This cover closes the gear case of a robot's spinning mop and anchors the spring clutch that lets the mop lift. Datum: pivot axis and case floor; (x, y) in mm.
- Case rim at height 14, taut round radii of 12.6 outside and 11.1 inside at the pivot, and of 16.3 and 14.8 at the other three axes.
- Gear pins, 2 mm, at (11.15, 13.36) and (28.55, 13.36), ending at 14.8; gears end at 9.9 and 13.4.
- Mop axis (39.7, 0): a turning sleeve of 20 mm passes out. Its 23 mm flange, top at 13.8, must be held down.
- Clutch spring round that sleeve, from 15.6 to 21. Its eye, 3.3 mm inside, sits at (39.7, −13.6), at the spring's bottom or top, and pulls up to 29 N.
- Sensor board at height 23.6, one 2.2 mm screw at (19.8, 2).
- Case screws, 2.2 mm: (17, −11), (19.85, 27.8), (45.2, 15.9).
- Pivot bore 8 mm, from 18.15 upward.
- Spray nearby; 200,000 a year.

The clutch's peg decides the material. With the spring's eye at the top, 29 N acts about 5.1 mm above the plate. On a 3.4 mm peg that gives 29 × 5.1 / 3.9 = 38 MPa, which glass-filled PA6 carries. The peg is 6 mm high, so it holds the eye in either position and one cover serves both.

A 20.4 mm hole lets the sleeve turn freely, and the plate round it keeps the 23 mm flange down with 0.2 mm of play. The plate is 1.6 mm thick, with a 2 mm lip that locates it in the case.

Two bosses end 0.15 mm above the gears and hold the pins in blind 2.04 mm holes. The pivot stub is 7.8 mm across, from 18 to 20.5, and cored to 5.2 mm. A post 8 mm tall lifts the sensor board above the clutch.

Everything stands along the line of draw, so the mould needs no slides.

The model, in build123d:

```python
"""Mop cover."""

import math
from build123d import *

DRAFT = 0.6
LAND = 2.9
LEAD_IN = 1.5
CHAMFER = 0.4  # lead-in at the mouth of a bore and the tip of a spigot
SMALL, LARGE = 2.2, 2.6  # the two thread-forming screws
MODULE = 0.6
PINION, WHEEL = 12, 46  # teeth of each of the mop's three gear stages
STAGE = MODULE * (PINION + WHEEL) / 2
GEAR_W, GEAR_STEP, GEAR_Z = 3, 3.5, 2.4  # face width, step from stage to stage, the first wheel's underside
CASE_WALL, CASE_TOP, CASE_R, NOSE_R = 1.6, 14, 16.5, 12.8
PIN = 2
STUB, SHOULDER, STUB_END = 7.8, 18, 20.5  # the pivot on a gear cover
PAD = (65, 84)
SWING_PIVOT = (-91, 54)
MOP_ARM = math.dist(SWING_PIVOT, (-PAD[0], PAD[1]))
MOP_FOLD = math.sqrt(STAGE**2 - ((MOP_ARM - STAGE) / 2) ** 2)
MOP_AXES = [(0, 0), ((MOP_ARM - STAGE) / 2, MOP_FOLD), ((MOP_ARM + STAGE) / 2, MOP_FOLD), (MOP_ARM, 0)]
MOP_SCREWS, LIFT_SENSOR = [(17, -11), (MOP_ARM / 2, 27.8), (45.2, 15.9)], (19.8, 2)
DRUM_D = 20
WRAP_WIRE, WRAP_COILS, WRAP_PEG, WRAP_PEG_D = 0.6, 9, (0, -13.6), 3.4  # the clutch spring on the 20 mm sleeve, and its peg, measured from the mop axis
LIFT_SENSOR_Z = CASE_TOP + 9.6


def polar(r, angle, about=(0, 0)):
    return (about[0] + r * math.cos(math.radians(angle)), about[1] + r * math.sin(math.radians(angle)))


def bearing_to(a, b):
    return math.degrees(math.atan2(b[1] - a[1], b[0] - a[0]))


def moved(points, by):
    return [(x + by[0], y + by[1]) for x, y in points]


def disc(d, *places):
    with BuildSketch() as sketch:
        with Locations(*(places or [(0, 0)])):
            Circle(d / 2)
    return sketch.sketch


def shape(points, r=0):
    turn = sum(a[0] * b[1] - a[1] * b[0] for a, b in zip(points, [*points[1:], points[0]]))
    with BuildSketch() as sketch:
        Polygon(*(points if turn > 0 else points[::-1]), align=None)
        if r:
            fillet(sketch.vertices(), r)
    return sketch.sketch


def hull(*circles):
    """The taut outline round circles (centre, radius), given counter-clockwise."""
    pairs = list(zip(circles, circles[1:] + circles[:1]))
    normals = [bearing_to(a, b) - math.degrees(math.acos((r - s) / math.dist(a, b))) for (a, r), (b, s) in pairs]
    with BuildSketch() as sketch:
        with BuildLine():
            for k, ((a, r), (b, s)) in enumerate(pairs):
                start, sweep = normals[k - 1], (normals[k] - normals[k - 1]) % 360
                ThreePointArc(*(polar(r, start + sweep * f, a) for f in (0, 0.5, 1)))
                Line(polar(r, normals[k], a), polar(s, normals[k], b))
        make_face()
    return sketch.sketch


def drawn(sketch, z0, z1, draft=DRAFT, on=Plane.XY):
    """The solids of a sketch at z0, drawn to z1 and narrowing by the draft on the way."""
    solids = []
    for face in sketch.faces():
        face = face if face.normal_at().Z > 0 else -face
        solid = Solid.extrude_taper(face, (0, 0, abs(z1 - z0)), draft) if draft else Solid.extrude(face, (0, 0, abs(z1 - z0)))
        solids.append(on.location * Pos(0, 0, z0) * (solid if z1 > z0 else solid.mirror(Plane.XY)))
    return Part(Compound(solids).wrapped)


def pad(sketch, z0, z1, draft=DRAFT, on=Plane.XY):
    add(drawn(sketch, z0, z1, draft, on))


def pocket(sketch, z0, z1, draft=DRAFT, on=Plane.XY):
    add(drawn(sketch, z0, z1, draft, on), mode=Mode.SUBTRACT)


def hole(sketch, z0, z1, on=Plane.XY):
    pocket(sketch, z0, z1, 0, on)


def spun(profile, angle=360):
    """The solid of a profile (r, z), or of its sketch, turned about z."""
    return Solid.revolve(Plane.XZ * (profile if isinstance(profile, Sketch) else shape(profile)).face(), angle, Axis.Z)


def land_and_cone(d, root, end, way, lead):
    """A straight land, a gentle cone and a lead-in; way is 1 where they open and -1 where they narrow."""
    edge = end - math.copysign(lead, end - root)
    cone = max(abs(edge - root) - LAND, 0)
    r = d / 2 + way * cone * math.tan(math.radians(LEAD_IN))
    land = [(d / 2, root + math.copysign(LAND, end - root))] if cone else []
    return spun([(0, root), (d / 2, root), *land, (r, edge), (r + way * lead, end), (0, end)])


def spigot(d, root, tip, lead=CHAMFER):
    add(land_and_cone(d, root, tip, -1, lead))


def lead_in(d, places, mouth, depth):
    """Chamfers the mouths of bores; depth is negative where they run down."""
    cone = spun([(0, mouth), (d / 2 + abs(depth), mouth), (d / 2 - 0.1, mouth + depth + math.copysign(0.1, depth)), (0, mouth + depth + math.copysign(0.1, depth))])
    add([Pos(at) * cone for at in places], mode=Mode.SUBTRACT)


def bosses(places, z0, z1, screw=LARGE, depth=7.5, pilot_draft=0):
    """Screw bosses from z0 to z1, with their pilot holes."""
    pad(disc(2.15 * screw, *places), z0, z1)
    pocket(disc(0.8 * screw, *places), z1, z1 - math.copysign(depth, z1 - z0), pilot_draft)


def clearance(screw, places):
    return disc(screw + 0.3, *places)


def case_outline(axes, inset=0):
    motor, first, second, out = axes
    rounds = [(motor, NOSE_R), (out, CASE_R), (second, CASE_R), (first, CASE_R)] if first[1] else [(motor, NOSE_R), (first, CASE_R), (out, CASE_R), (first, CASE_R)]
    return hull(*((at, r - inset) for at, r in rounds))


def gear_cover(axes, screws):
    """Plate, locating lip, pin seats and pivot stub of a gear case's cover."""
    top, ends = CASE_TOP + CASE_WALL, [GEAR_Z + (k + 1) * GEAR_STEP + GEAR_W + 1.15 for k in (0, 1)]
    pad(case_outline(axes, 0.1) + disc(4.8, *screws), CASE_TOP, top, 0)
    pad(case_outline(axes, CASE_WALL + 0.25) - case_outline(axes, CASE_WALL + 1.45) - disc(40, axes[3]) - disc(4.8, *screws), CASE_TOP, CASE_TOP - 2, 0)
    for axis, end in zip(axes[1:3], ends):
        pad(disc(5.2, axis), CASE_TOP, end)
        hole(disc(PIN + 0.04, axis), 0, top - 0.7)  # each pin is carried at both ends
        lead_in(PIN + 0.04, [axis], end, CHAMFER)
    hole(clearance(SMALL, screws), CASE_TOP, top)
    pad(disc(STUB + 2.4), top, SHOULDER)
    spigot(STUB, SHOULDER, STUB_END)
    pocket(disc(STUB - 2.6), CASE_TOP, STUB_END - 1.3)


with BuildPart() as cover:
    gear_cover(MOP_AXES, MOP_SCREWS)
    hole(disc(DRUM_D + 0.4, MOP_AXES[3]), CASE_TOP, CASE_TOP + CASE_WALL)
    pad(disc(WRAP_PEG_D, *moved([WRAP_PEG], MOP_AXES[3])), CASE_TOP + CASE_WALL, CASE_TOP + CASE_WALL + WRAP_WIRE * (WRAP_COILS + 1), 0)
    bosses([LIFT_SENSOR], CASE_TOP + CASE_WALL, LIFT_SENSOR_Z, SMALL, 6.5)

result = cover.part
```
